A servo motor tilts the cradle of a CNC rotary table through this gear, which drives a 60-tooth spur gear of module 1.5 and 20° pressure angle, 63 mm from the motor's axis, and then a 1:48 worm. Measured from the motor's face, its shaft has a 25 mm collar up to 4 mm, then runs at 19 mm diameter to 35 mm, with a 6 mm key from 11 to 33 mm and an M6 thread in its end, while the driven gear's teeth lie between 19 and 35 mm in a round room that leaves 48 mm across for this part. It turns at 3000 rpm in oil with up to 9.5 N m, and should add only a few seconds of arc to the tilt's lost motion, for which 90 are allowed; 30 are made a year.

At 63 mm centres and module 1.5 the pair has 84 teeth, so this gear gets 24. The teeth are 16 mm wide, like their partner's. At peak they carry 9.54 / 0.018 = 530 N, which bends them with 530 / (16 x 1.5 x 0.34) = 65 N/mm².

A 15.2 mm hub fills the space between the motor's collar and the teeth. The gear ends 0.2 mm beyond the shaft, so a washer and end screw clamp it against the collar.

The hub is 31 mm across, under the 32.25 mm root circle, so hob and cutting wire pass over it. It still leaves 2.9 mm at the keyway's corners.

16MnCr5 is hobbed and case-hardened, then the bore is ground and the teeth are wire-cut, which removes the hardening distortion. Each gear's teeth are thinned by 0.015 mm; together that is 0.03 / 45 / 48 rad, or 3 seconds of arc in tilt.

The model, in build123d:

```python
"""Tilt pinion. z points away from the motor; z = 0 is where the teeth begin beyond the hub, 19.2 mm from the motor's face."""

from math import acos, cos, degrees, pi, radians, sin, tan
from typing import NamedTuple
from build123d import *

PX = (1, 0, 0)
PY = (0, 1, 0)
PZ = (0, 0, 1)
CUT = Mode.SUBTRACT


def polar(r, angle):
    return r * cos(radians(angle)), r * sin(radians(angle))


def outline(corners):
    with BuildSketch() as sketch:
        Polygon(*[corner[:2] for corner in corners], align=None)
        for u, v, *radius in corners:
            if any(radius):
                fillet(sketch.vertices().sort_by_distance((u, v, 0))[0], radius[0])
    return sketch.sketch


def prism(axis, section, start, end, mode=Mode.ADD):
    """Extrudes a sketch, or a list of corners, along that axis of the open part."""
    plane, way = {"X": (Plane.YZ.offset(start), PX), "Y": (Plane.XZ.offset(-start), PY), "Z": (Plane.XY.offset(start), PZ)}[axis]
    extrude(plane * (outline(section) if isinstance(section, list) else section), amount=end - start, dir=way, mode=mode)


def turned(profile, mode=Mode.ADD):
    """Revolves corners (diameter, z), which may have a radius, about the open part's z axis."""
    revolve(Plane.XZ * outline([(d / 2, *rest) for d, *rest in profile]), Axis.Z, mode=mode)


ROOT_R = 0.5  # in the corners of shoulders, key seats and keyways
NIP = 0.2


class Key(NamedTuple):
    """A parallel key to DIN 6885 A, with the depths of its seat and its keyway."""

    width: float
    height: float
    length: float
    in_shaft: float
    in_hub: float


KEYS = {12: Key(4, 4, 18, 2.5, 1.8), 14: Key(5, 5, 14, 3, 2.3), 17: Key(5, 5, 14, 3, 2.3), 19: Key(6, 6, 22, 3.5, 2.8),
        50: Key(14, 9, 40, 5.5, 3.8), 70: Key(20, 12, 45, 7.5, 4.9)}  # by the shaft's diameter
MOTOR_SHAFT_D = 19
MOTOR_SHAFT_LENGTH = 35
MOTOR_COLLAR = 4


class SpurPair(NamedTuple):
    pinion: int
    gear: int

    @property
    def ratio(self):
        return self.gear / self.pinion

    @property
    def centres(self):
        return SPUR_MODULE * (self.pinion + self.gear) / 2


TILT_SPURS = SpurPair(24, 60)
SPUR_MODULE, SPUR_WIDTH = 1.5, 16
PRESSURE_ANGLE, SPUR_BACKLASH = 20, 0.015  # off each gear's teeth, which are wire-cut after hardening in place of grinding
PINION_HUB_D, PINION_HUB = 31, MOTOR_SHAFT_LENGTH + NIP - MOTOR_COLLAR - SPUR_WIDTH


def tooth_gaps(teeth):
    """The gaps between a spur gear's involute teeth, with rounded roots; one tooth stands on +x."""
    pitch_r = SPUR_MODULE * teeth / 2
    base_r, root_r, mouth_r = pitch_r * cos(radians(PRESSURE_ANGLE)), pitch_r - 1.25 * SPUR_MODULE, pitch_r + 1.15 * SPUR_MODULE
    start_r = max(base_r + 0.1 * SPUR_MODULE, root_r + 0.5 * SPUR_MODULE)

    def half_gap(r):
        rolled = [tan(a) - a for a in (radians(PRESSURE_ANGLE), acos(base_r / r))]
        return degrees((pi * SPUR_MODULE / 2 + SPUR_BACKLASH) / (2 * pitch_r) - rolled[0] + rolled[1])

    behind, ahead = ([polar(r, side * half_gap(r)) for r in (start_r, (start_r + mouth_r) / 2, mouth_r)] for side in (-1, 1))
    with BuildSketch() as gap:
        with BuildLine():
            ThreePointArc(*behind)
            Line(behind[-1], ahead[-1])
            ThreePointArc(*ahead[::-1])
            ThreePointArc(ahead[0], (root_r, 0), behind[0])
        make_face()
    with BuildSketch() as gaps, PolarLocations(0, teeth, 180 / teeth):
        add(gap.sketch)
    return gaps.sketch


def keyway(shaft_d):
    half, floor = KEYS[shaft_d].width / 2, shaft_d / 2 + KEYS[shaft_d].in_hub
    return [(0, -half, 0), (floor, -half, ROOT_R), (floor, half, ROOT_R), (0, half, 0)]


def gear_profile(teeth, bore, hub=0):
    """The turned blank. The teeth have chamfered ends, or run out on a cone into the hub."""
    tip_d = SPUR_MODULE * (teeth + 2)
    foot = [(PINION_HUB_D - 1, -hub), (PINION_HUB_D, 0.5 - hub), (PINION_HUB_D, PINION_HUB_D - tip_d), (tip_d, 0)] if hub else [(tip_d - 1, 0), (tip_d, 0.5)]
    return [(bore, 0.5 - hub), (bore + 1, -hub), *foot, (tip_d, SPUR_WIDTH - 0.5), (tip_d - 1, SPUR_WIDTH), (bore + 1, SPUR_WIDTH), (bore, SPUR_WIDTH - 0.5)]


teeth = TILT_SPURS.pinion
bore = MOTOR_SHAFT_D
hub = PINION_HUB

with BuildPart() as gear:
    turned(gear_profile(teeth, bore, hub))
    prism("Z", tooth_gaps(teeth), -hub, SPUR_WIDTH, CUT)
    prism("Z", keyway(bore), -hub, SPUR_WIDTH, CUT)

result = gear.part
```
